An arm folds on the end of a cable bar and must stay at any angle by friction; this pin is its pivot. The stack, from the arm's side, is the arm (1.2 mm steel, 4.4 mm hole), the bar (1.2 mm, 6.4 mm hole) and a disc spring of 12.5 x 6.2 x 0.35 mm, 0.8 mm high when free, which gives about 150 N when squeezed by 0.3 mm. Arm and bar carry 0.08 mm of paint on each face. The pin must be fast in the arm and turn in the bar, and hanging cables pull it with about 52 N along its axis. Two go in each product, 200,000 a year.

The friction depends on how far the disc is squeezed, so a shoulder sets that distance and not the person at the riveting press. The shoulder is 1.86 mm long: 1.2 mm of bar, 0.16 mm of paint and 0.5 mm for the disc, which is 0.3 mm less than its free height. The 150 N clamp stays closed against the cables' 52 N.

At 6 mm diameter the shoulder has about 0.24 mm of play in the painted bar and passes through the disc. The head, 9 x 1.5 mm, covers the disc's inner edge.

The thinner tail goes through the arm and is set to a 6 mm head, 0.9 mm high. This clamps the arm against the shoulder, so the two turn together.

I cold head it in C10C, a steel soft enough to set, and nickel plate it.

The part in CadQuery (millimetres):

```python
"""Rivet. The arm's pivot. Its tail is set tight in the arm's foot, against the shoulder.
The shoulder turns in the bar, and its length sets the disc spring under the head."""

import cadquery as cq

SHEET = 1.2
COAT = 0.08
RIVET_SET = (6, 0.9)
RIVET_HEAD, RIVET_SHOULDER, RIVET_TAIL, HOLE_PLAY = (9, 1.5), 6, 4, 0.4  # the coat takes up part of the play
DISC_T = 0.35
DISC_CONE = 0.45
DISC_TRAVEL = 0.3

ARM_HOLE = RIVET_TAIL + HOLE_PLAY
RIVET_GRIP = 2 * SHEET + 2 * COAT + DISC_T + DISC_CONE - DISC_TRAVEL
RIVET_END = RIVET_GRIP + RIVET_HEAD[1]
RIVET_STEM = [(RIVET_SHOULDER / 2, SHEET), (RIVET_SHOULDER / 2, RIVET_GRIP), (RIVET_HEAD[0] / 2, RIVET_GRIP),
              (RIVET_HEAD[0] / 2, RIVET_END), (0, RIVET_END)]

tail = [(0, -RIVET_SET[1]), (RIVET_SET[0] / 2, -RIVET_SET[1]), (RIVET_SET[0] / 2, 0), (ARM_HOLE / 2, 0), (ARM_HOLE / 2, SHEET)]
rivet = (
    cq.Workplane("XY")
    .polyline(tail + RIVET_STEM)
    .close()
    .revolve(360, (0, 0, 0), (0, 1, 0))
    .faces("<Y or >Y")
    .edges()
    .fillet(0.4)
)

result = rivet
```
